Inside a power thyristor, a stack of loose round pieces is dropped into a steel tube of 32 mm bore, and this part, already in the tube, keeps them centred. Measured up from the copper face on which it stands (31.8 mm across), a copper pedestal reaches 0.5 mm, then a molybdenum disc, the chip and a spacer ring reach 4.4 mm, all 30 mm across, and a disc spring's rim lies at 8.4 mm, or 8.1 mm if pressed flat. The part carries no clamp force but must stay round the pedestal unaided, in dry nitrogen at -40 to 125 °C, with up to 1,200 V between the tube and a 24 mm cathode head 2.8 to 5.3 mm up; 20,000 are needed a year.

The space is a 1 mm gap between 30 mm pieces and a 32 mm bore, and the filler must insulate. A metal sleeve would bring the tube's potential from 4 mm to 3.15 mm from the cathode head.

I use a plain PTFE sleeve, which stands 125 °C and lets the pieces slide. PTFE does not flow when melted, so it is turned from tube rather than injection moulded.

- **Diameters:** 31.7 mm outside and 30.3 mm inside, so 0.3 mm of play on each. At -40 °C the bore shrinks about 0.2 mm more than the molybdenum disc (30.3 mm x 60 K x 115 millionths), so it does not grip it.
- **Height:** 8 mm, which stays 0.1 mm below a flattened spring. In service the sleeve can rise only 0.4 mm, less than the 0.5 mm pedestal, so it needs no fixing.
- **Top inner edge:** a 0.3 mm chamfer guides the pieces in.

CAD program (CadQuery, mm):

```python
"""Liner."""

import cadquery as cq

WIDE_PLAY = 0.3
LEAD_IN = 0.3
PEDESTAL_D = 30
RETAINER_BORE = 32
LINER_H = 8
LINER_D, LINER_BORE = RETAINER_BORE - WIDE_PLAY, PEDESTAL_D + WIDE_PLAY
d = LINER_D
bore = LINER_BORE
height = LINER_H
lead_in = LEAD_IN

result = cq.Workplane("XY").circle(d / 2).circle(bore / 2).extrude(height)
if lead_in:
    result = (
        result.faces(">Z")
        .edges(cq.selectors.RadiusNthSelector(0))
        .chamfer(lead_in)
    )
```
